Design the hub that carries a robot's solid rubber tyre, 150 mm outside, 106 mm bore and 44 mm wide, which is glued on. Measure from the spacer face on the axle against which the hub is clamped, outboard positive.

The 15 mm axle ends at 18.5 and has a 5 × 5 × 14 mm key centred at 9. An M6 button-head screw with an 18 mm washer, 4.9 mm high together, clamps the hub and must not stick out past the tyre. Inboard, a 46 mm round bearing housing ends at −2, and the plate it grows from at −23. The suspension spring stands upright from 38 mm above the axle, and its coils reach −22. The outer bearing's middle is at −10.5, and the tyre should sit as near to it as it can. The wheel carries up to 255 N and 14 N m, on damp floors. 200 a year.

The tyre should stand close to the bearing, but the housing is in the way. So the hub is a dish: its rim reaches back to −19 round the housing, 4 mm short of the plate and 3 mm short of the spring. The tyre's middle comes to +3, 13.5 mm from the bearing's. With a flat hub the tyre could start only at the clamping face, and that lever would be 32.5 mm.

It is turned from 6061 and black anodised. Rim, dish and bore are cut in one chucking, so the tyre runs true. The dish is 96 mm wide and leaves a 5 mm rim.

At 14 N m the key pushes with 1,870 N on 9 × 2 mm of keyway, 104 MPa, which 6061 bears. The bore is 19 mm long, 0.5 mm past the axle's end, so that the washer clamps the hub. The screw sits in a 26 mm recess, 6 mm deep. A groove in the outer face takes out weight.

CAD program (FreeCAD, mm):

```python
"""Wheel hub. Dished, so that the tyre stands over the outer bearing.

z points outboard along the axle; the spacer face, from which the brief measures, lies at z = 43 (HUB_Z).
"""

import FreeCAD as App
import Part
from FreeCAD import Vector

TYRE = (24, 68)
RIM_D = 106
DISH_D = 96
PILOT_H = 3
BEARING_W = 11
AXLE_D = 15
COLLAR_W = 13
OUTER_BEARING = PILOT_H + BEARING_W + COLLAR_W
SPACER_Z = OUTER_BEARING + BEARING_W
SPACER_W = 5
HUB_Z, HUB_FACE, HUB_GROOVE, HUB_CUP = SPACER_Z + SPACER_W, 62, (31, 47, 58), 26
KEY_W = 5
KEY_HUB = 2.3


def turned(profile):
    """Revolves corners (r, z) about z."""
    points = [Vector(r, 0, z) for r, z in profile]
    face = Part.Face(Part.makePolygon(points + points[:1]))
    return face.revolve(Vector(0, 0, 0), Vector(0, 0, 1), 360)


def block(xs, ys, zs):
    (x0, x1), (y0, y1), (z0, z1) = xs, ys, zs
    return Part.makeBox(x1 - x0, y1 - y0, z1 - z0, Vector(x0, y0, z0))


def hub_dish():
    return [(DISH_D / 2, TYRE[0]), (DISH_D / 2, HUB_Z), (AXLE_D / 2 + 0.5, HUB_Z), (AXLE_D / 2, HUB_Z + 0.5)]


def hub_rim():
    (z0, z1), r = TYRE, RIM_D / 2
    return [(r - 1, z0), (r, z0 + 1), (r, z1 - 1), (r - 1, z1)]


(z0, z1), (groove_in, groove_out, groove_z), seat = TYRE, HUB_GROOVE, AXLE_D / 2
part = turned([*hub_dish()[::-1], *hub_rim(), (groove_out, z1), (groove_out, groove_z), (groove_in, groove_z), (groove_in, z1),
               (HUB_CUP / 2, z1), (HUB_CUP / 2, HUB_FACE), (seat, HUB_FACE)])
part = part.cut(block((-KEY_W / 2, KEY_W / 2), (0, seat + KEY_HUB), (z0, z1)))  # DIN 6885 keyway

result = part
Part.show(result)
```
